An airspeed sensor needs the undisturbed air pressure at the side of a small aircraft's nose. This part leads it from the outer surface to a soft hose of 3 mm bore inside. It sits in a 6 mm hole through a painted plastic shell 1.5 mm thick, and nothing may stand more than 1 mm out into the airflow. The hose is pushed on from inside and must stay on under vibration; the part bears no other load. Dust and dew reach the outer face. With one on each side of the nose, 120 are needed a year.

A pressure tapping wants a clean, square hole in a smooth face, and the hose wants a firm nipple. Both are round about one axis, so I turn the part from 6061 bar, drilling the 1.5 mm bore from both ends.

The outer flange is 10 mm across and only 0.8 mm high, with a bevelled rim so that it disturbs the passing air little. Its underside gives about 50 mm² of glue face round the hole. A 5.9 mm spigot centres it in the 6 mm hole and reaches through the 1.5 mm wall.

Behind it an 8 mm nipple takes the hose. It is 4.4 mm across, so the stretched hose grips without a clip. With only a 0.5 mm bevel its end would be 3.4 mm across, 0.4 mm too wide to enter the 3 mm bore. So the last 2 mm taper to 2.8 mm and the hose starts by hand; the other 6 mm keep the full width for the grip. The face is painted and the glued faces are masked.

The model, in build123d:

```python
"""Static port."""

from functools import cache
from build123d import *

STATIC_D = 6


def turned(*profile):
    """A body of revolution about z through points of radius and height."""
    with BuildPart() as piece:
        with BuildSketch(Plane.XZ):
            Polygon(*profile, align=None)
        revolve(axis=Axis.Z)
    return piece.part


STATIC_PORT = [(0.75, -11), (1.4, -11), (2.2, -9), (2.2, -3), (STATIC_D / 2 - 0.55, -3), (STATIC_D / 2 - 0.05, -2.5), (STATIC_D / 2 - 0.05, 0), (5, 0), (5, 0.3), (4, 0.8), (0.75, 0.8)]


@cache
def make_static_port():
    return turned(*STATIC_PORT)


result = make_static_port()
```
